- Coloured front panel of a small heat controller, over its steel front.
- Datum: middle of the box's lower front edge.
- Box front: 244 mm wide, 207 high. Its steel, 1.5 mm thick, is 241 mm wide and ends at z 204. The edges of a removable cover show at both sides, down to z 11, and along the top, and should be hidden.
- Touch screen: body 175 x 105 mm, specified cut-out 176 x 106, centred at x 0, z 122. Its 190 x 120 bezel lies on this part, and clamps behind the steel pull it tight.
- Rocker switch at x 83, z 45. Its frame, 25.8 x 32.3 mm, must sit on the steel, where it snaps in.
- The cover lifts off without moving this part.
- Indoors, wiped clean; 40 a year.

The panel is there for colour and a clean edge, so blue acrylic, 2 mm thick, is enough. It is laser-cut and needs no paint. With the steel it makes 3.5 mm for the screen's clamps to grip.

At 244 mm wide it hides the cover's top edge, and both side edges down to their ends at z 11. It is glued to the steel front only, so the cover still lifts off. It is 196 mm high, from z 11 to the top, and leaves a plain steel strip below. A panel 159 mm high would end at z 48 and need only an open notch for the rocker, but the last 37 mm of each side edge would show, which the brief does not allow.

The screen opening is 176 x 106 mm, and the bezel covers its cut edge by 7 mm all round. The rocker needs bare steel, so it has a window of its own, 27 x 33.5 mm, whose edge is about 0.6 mm clear of the frame all round. This leaves a 7 mm bridge under the screen, which the bezel backs up.

The model, in build123d:

```python
"""Controller face."""

from build123d import *

def both(half, middle=0):
    return (middle - half, middle + half)


ROCKER_CUT = (22, 28.5)
BOX = (244, 330, 207)
BOX_FACE = (196, 2)
BOX_SCREEN_AT = Vector(0, 0, 122)
BOX_CUT = (176, 106)
BOX_ROCKER_AT = Vector(83, 0, 45)


def block(xs, ys, zs, mode=Mode.ADD):
    """A box between these x, y and z."""
    with Locations(tuple(sum(v) / 2 for v in (xs, ys, zs))):
        Box(*(abs(v[1] - v[0]) for v in (xs, ys, zs)), mode=mode)


with BuildPart() as face:
    block(both(BOX[0] / 2), (-BOX_FACE[1], 0), (BOX[2] - BOX_FACE[0], BOX[2]))
    block(both(BOX_CUT[0] / 2), (-BOX_FACE[1], 0), both(BOX_CUT[1] / 2, BOX_SCREEN_AT.Z), Mode.SUBTRACT)
    block(both(ROCKER_CUT[0] / 2 + 2.5, BOX_ROCKER_AT.X), (-BOX_FACE[1], 0), both(ROCKER_CUT[1] / 2 + 2.5, BOX_ROCKER_AT.Z), Mode.SUBTRACT)

result = face.part
```
